Eight spring contacts must be held in line on a circuit board while they are soldered, and kept steady afterwards when a plug presses each with up to 1.7 N. Coordinates in mm: x from the mid-plane, y forwards from the rear face of the jack's tray, z up from the tray's underside. The board's top is at z 3.0. The contacts are 0.45 square. Their tails go down through the board every 1.02 from x -3.57 to 3.57, alternately at y 18.9 and 16.6. Each then bends forwards with an inner radius of 0.9 and runs level, its centre at z 4.0, to y 20.7. The room starts at y 15.5, is 10.4 wide there and 9.9 at y 20.7, with its roof at z 5.5 or more. A moulding stub at x -4.15 sticks into it as far as y 15.9. Solder joints need to vent. Flame class V-0, 1,000,000 a year.

Soldering heat rules out a soft resin, so the carrier is PBT-GF30 V0, injection moulded in a plain two-plate tool. It is a block 9.0 mm wide, 5.0 mm long and 1.8 mm high.

Each contact has its own groove, open at the top and front, with a hole for the tail. The contact is pressed in from above, tail first. Grooves and holes are 0.4 mm wide, 0.05 mm tighter than the contact, so they grip it without glue. The webs between them are 0.62 mm thick. The groove's floor follows the 0.9 mm bend and supports the level run from below.

Under both rows of tails the underside is raised by 0.2 mm so that the solder joints can vent. The rear corner at negative x is cut off by 1.4 mm to clear the stub.

The part in CadQuery (millimetres):

```python
"""Carrier. The contacts are pressed into its grooves from above, tail first."""

import cadquery as cq

DRAFT = 0.5
WIDTH = 16.5
LENGTH = 27.6
NOSE_R = 0.4
PITCH = 1.02
BAY_TOP = 5.85
BOARD_T = 1.0
BOARD_Z = 2.0
BOARD_TOP = BOARD_Z + BOARD_T
CONTACT_T = 0.45
BEND_R = 2.5 * CONTACT_T
LONG_Y = 16.6
SHORT_Y = 18.9
LEG_Z = 4.0
CARRIER_W, CARRIER_REAR, CARRIER_FRONT, CARRIER_TOP = 9.0, 15.6, 20.6, 4.8
CARRIER_CORNER = 1.4  # cut off to clear the moulding stub at x -4.15
GROOVE_W, STAND_OFF, PAD_ROOM = 0.4, 0.2, 0.6  # the grooves grip the contacts; the solder joints vent under the carrier
PINS = {n: ((n - 4.5) * PITCH, SHORT_Y if n % 2 else LONG_Y) for n in range(1, 9)}

floor = LEG_Z - CONTACT_T / 2
outline = (
    cq.Sketch()
    .polygon(
        [
            (-CARRIER_W / 2 + CARRIER_CORNER, CARRIER_REAR),
            (CARRIER_W / 2, CARRIER_REAR),
            (CARRIER_W / 2, CARRIER_FRONT),
            (-CARRIER_W / 2, CARRIER_FRONT),
            (-CARRIER_W / 2, CARRIER_REAR + CARRIER_CORNER),
            (-CARRIER_W / 2 + CARRIER_CORNER, CARRIER_REAR),
        ]
    )
    .vertices()
    .fillet(NOSE_R)
)
carrier = (
    cq.Workplane("XY", origin=(0, 0, BOARD_TOP))
    .placeSketch(outline)
    .extrude(CARRIER_TOP - BOARD_TOP, taper=DRAFT)
)

vent = (
    cq.Workplane("XY", origin=(0, (LONG_Y + SHORT_Y) / 2, BOARD_TOP))
    .rect(WIDTH, SHORT_Y - LONG_Y + 2 * PAD_ROOM)
    .extrude(STAND_OFF)
)
carrier = carrier.cut(vent)

groove_r = BEND_R - CONTACT_T / 2
for x, y in PINS.values():
    rear, front = y - GROOVE_W / 2, y + GROOVE_W / 2
    groove = (
        cq.Workplane("YZ", origin=(x, 0, 0))
        .moveTo(rear, BOARD_Z)
        .lineTo(front, BOARD_Z)
        .lineTo(front, floor - groove_r)
        .tangentArcPoint((front + groove_r, floor), relative=False)
        .lineTo(LENGTH, floor)
        .lineTo(LENGTH, BAY_TOP)
        .lineTo(rear, BAY_TOP)
        .close()
        .extrude(GROOVE_W / 2, both=True)
    )
    carrier = carrier.cut(groove)

result = carrier
```
